A joint sleeve is screwed to this part, which passes both the pull and the earth current on to the trunking's steel channel. It lies in a pocket of the channel's front lips, 20.5 mm along the run and 83 mm high, and its front must be flush with them, 3 mm ahead of two brass pillars that carry it. It also keeps in a plastic terminal block, which lies 0.25 mm behind it. From the gland-side edge of the part, the pillars' M4 threads are at 6 mm, ±32 mm from mid-height. The sleeve's M5 screws arrive at 14 mm, ±35 mm, with 0.4 mm of float. A soft sponge lip slides over the front from the far edge, across the 75 mm between the lips beyond the pocket. The worst pull is 250 N, and a fault brings 2.8 kA for a second. Damp air may reach it before jointing. Make 10,000 a year.

Threads, earth current and a flush face suit a plain steel plate. It fills the 3 mm between pillars and front, and gives M5 x 0.8, less (5.3 - 4.2) / 2 = 0.55 mm for the countersink down to the 4.2 mm tapping bore, a grip of 2.45 / 0.8 = 3.06 full turns. DC01 is blanked, drilled, tapped and zinc plated.

At 20.2 x 82.4 mm it drops into the pocket with 0.3 mm in all along the run and 0.3 mm at top and bottom. After a shift of 0.15 mm its edge meets the lips, so a pull can't bend the pillars further.

The M4 holes are 4.5 mm with 90 degree countersinks 9.3 mm wide, so the heads do not stand proud. Small countersinks, 5.3 mm wide, help the floating M5 screws find their threads.

A square edge would catch the sponge. The far edge is therefore bevelled 0.9 mm deep over 2.5 mm, only across the 75 mm where the sponge passes. Beside the lips, where it bears, the edge stays full.

The part in CadQuery (millimetres):

```python
"""Earth bridge. Keeps the terminal block in, and takes the sleeve's screws, its pull and its earth current.

x runs along the trunking, and the gland-side edge is at x = 33; y is the height from the middle; z runs from the pillars, at 0, to the front.
"""

import cadquery as cq

HEIGHT = 92
SIDES = (1, -1)


def pair(x, z):
    return [(x, side * z) for side in SIDES]


GLAND_LIP = 8.5
GLAND_END = 33
BRIDGE_END, BRIDGE_H, BRIDGE_T = 53.2, 82.4, 3
BRIDGE_BEVEL, BRIDGE_BEVEL_L = 0.9, 2.5  # lifts the seal's lip
POST_X = 39
POST_Z = 32
POST_HOLE = 4.5
POST_SINK = 9.3
LOCK_X, LOCK_Z = 47, 35  # the sleeve's screws
LOCK_D = 5
LOCK_SINK = 5.3

bridge = (
    cq.Workplane("XY")
    .moveTo((GLAND_END + BRIDGE_END) / 2, 0)
    .rect(BRIDGE_END - GLAND_END, BRIDGE_H)
    .extrude(BRIDGE_T)
    .edges("|Z")
    .fillet(1.5)
)

# lead-in, between the lips
lead_in = (
    cq.Workplane("XZ", origin=(BRIDGE_END, 0, BRIDGE_T))
    .polyline([(0, 0), (-BRIDGE_BEVEL_L, 0), (0, -BRIDGE_BEVEL)])
    .close()
    .extrude(HEIGHT / 2 - GLAND_LIP, both=True)
)
bridge = bridge.cut(lead_in)

bridge = (
    bridge.faces(">Z")
    .workplane(origin=(0, 0, BRIDGE_T))
    .pushPoints(pair(POST_X, POST_Z))
    .cskHole(POST_HOLE, POST_SINK, 90)
    .faces(">Z")
    .workplane(origin=(0, 0, BRIDGE_T))
    .pushPoints(pair(LOCK_X, LOCK_Z))
    .cskHole(LOCK_D, LOCK_SINK, 90)
)

result = bridge
```
